Under the base plate of a delta robot, motor cables and a hose circle the centre line at a radius of about 100 mm, while a shaft with a universal joint turns and tilts in the middle. A guard must keep the two apart. Three spacers with M4 threads hang from the plate on a 144 mm circle, evenly spaced, and end 60 mm below it. At that level the joint reaches 20 mm from the centre line at full tilt, and the arms' hubs swing in to 118 mm. The only load is the weight of the cables, a few newtons. The robot hangs in a dry hall; 40 guards are made a year.

The cables only need something to lie on, so a flat disc is enough. It is laser cut from 1.5 mm 5052 sheet and powder coated, with no bends.

The outside diameter is 216 mm. Its rim lies at 108 mm, under the ring of cables, and stays 10 mm from the nearest hub. The 90 mm hole leaves 25 mm round the tilting joint, while its edge still lies well inside the cables' path.

Three plain 4.5 mm holes on the 144 mm circle take M4 screws from below, so the disc can be let down without disturbing the cables' clips. The screws sit about midway between hole and rim, which keeps the overhang to 36 mm outside and 27 mm inside.

The part in FreeCAD (millimetres):

```python
"""Cable guard."""

import math

import FreeCAD as App
import Part
from FreeCAD import Vector

CLEAR = {3: 3.4, 4: 4.5, 5: 5.5, 6: 6.6, 8: 9, 12: 13.5}
GUARD_D = 216
GUARD_HOLE = 90
GUARD_T = 1.5
GUARD_PCD = 144


def circle_of(pcd, count, start=0):
    turns = [math.radians(start + 360 * i / count) for i in range(count)]
    return [(pcd / 2 * math.cos(a), pcd / 2 * math.sin(a)) for a in turns]


def bore(d, deep, x=0, y=0):
    return Part.makeCylinder(d / 2, deep, Vector(x, y, -deep))


GUARD_POSTS = circle_of(GUARD_PCD, 3, 30)

guard = Part.makeCylinder(GUARD_D / 2, GUARD_T, Vector(0, 0, -GUARD_T))
guard = guard.cut(bore(GUARD_HOLE, GUARD_T))
for x, y in GUARD_POSTS:
    guard = guard.cut(bore(CLEAR[4], GUARD_T, x, y))

result = guard
Part.show(result)
```
